Close the front of a press head with this cover, which also backs up the ram. Take the middle of the head's front face as datum.

The face is 60 mm wide and 71 mm tall, with four M6 tapped holes at ±22 mm across and ±26 mm up. The 25 mm ram slides vertically behind it, 1 mm below the face. A bronze strip, 18 × 60 × 2.5 mm with 3.5 mm corner radii, lies between ram and cover; being bowed, it needs 3.5 mm in all. Two M6 set screws with lock nuts must push on it from the front, on the centreline at ±16 mm.

When pressing, the ram is driven forward, and up to 4.6 kN can come on the lower screw alone. The user resets the screws now and then. Oily workshop, 4,000 a year.

It looks like a cover but works as a beam between its bolts. With 4.6 kN on the lower screw and bolts 44 mm apart, bending is 50.6 N·m. The lower half of the plate, less the screw hole, is 29 mm wide and 9.5 mm thick behind the strip: about 116 MPa, which C45 carries easily.

So it is 12 mm thick, 60 mm wide and 70 mm tall, sawn from bright flat bar. Nothing on it calls for a casting.

A pocket 18.4 × 60.4 mm and 2.5 mm deep holds the strip. With the 1 mm gap to the ram it makes up the 3.5 mm. Its 3.5 mm corners suit an ordinary end mill. Behind it 9.5 mm of thread remains for each set screw, or 1.6 diameters.

The bolt holes are 6.6 mm. They alone place the plate, to 0.3 mm each way, which is close enough because the 18 mm strip still lies wholly on the 25 mm ram. Black paint finishes it.

The model, in FreeCAD:

```python
"""Face plate."""

import FreeCAD as App
import Part
from FreeCAD import Vector

M6 = 6
HEAD_W = 60
WEAR_W, WEAR_L, WEAR_T, WEAR_R = 18, 60, 2.5, 3.5  # the bronze strip
WEAR_ROOM = WEAR_T + 1
POCKET_W = WEAR_W + 0.4
POCKET_L = WEAR_L + 0.4
FACE_GAP = 1
PLATE_H, PLATE_T, PLATE_R = 70, 12, 1
BOLTS = [(x, z) for x in (-22, 22) for z in (-26, 26)]
BOLT_HOLE = 6.6
ADJUSTERS = (-16, 16)


def edges_along(shape, axis):
    return [e for e in shape.Edges if abs(e.tangentAt(e.FirstParameter).dot(axis)) > 0.999]


# the pocket for the bronze strip
pocket = Part.makeBox(
    POCKET_W, POCKET_L, WEAR_ROOM - FACE_GAP, Vector(-POCKET_W / 2, -POCKET_L / 2, 0)
)
pocket = pocket.makeFillet(WEAR_R, edges_along(pocket, Vector(0, 0, 1)))

plate = Part.makeBox(HEAD_W, PLATE_H, PLATE_T, Vector(-HEAD_W / 2, -PLATE_H / 2, 0))
plate = plate.makeFillet(PLATE_R, edges_along(plate, Vector(0, 1, 0)))

holes = [Part.makeCylinder(BOLT_HOLE / 2, PLATE_T, Vector(x, y, 0)) for x, y in BOLTS]
holes += [Part.makeCylinder(M6 / 2, PLATE_T, Vector(0, y, 0)) for y in ADJUSTERS]

plate = plate.cut(pocket)
for hole in holes:
    plate = plate.cut(hole)

result = plate
Part.show(result)
```
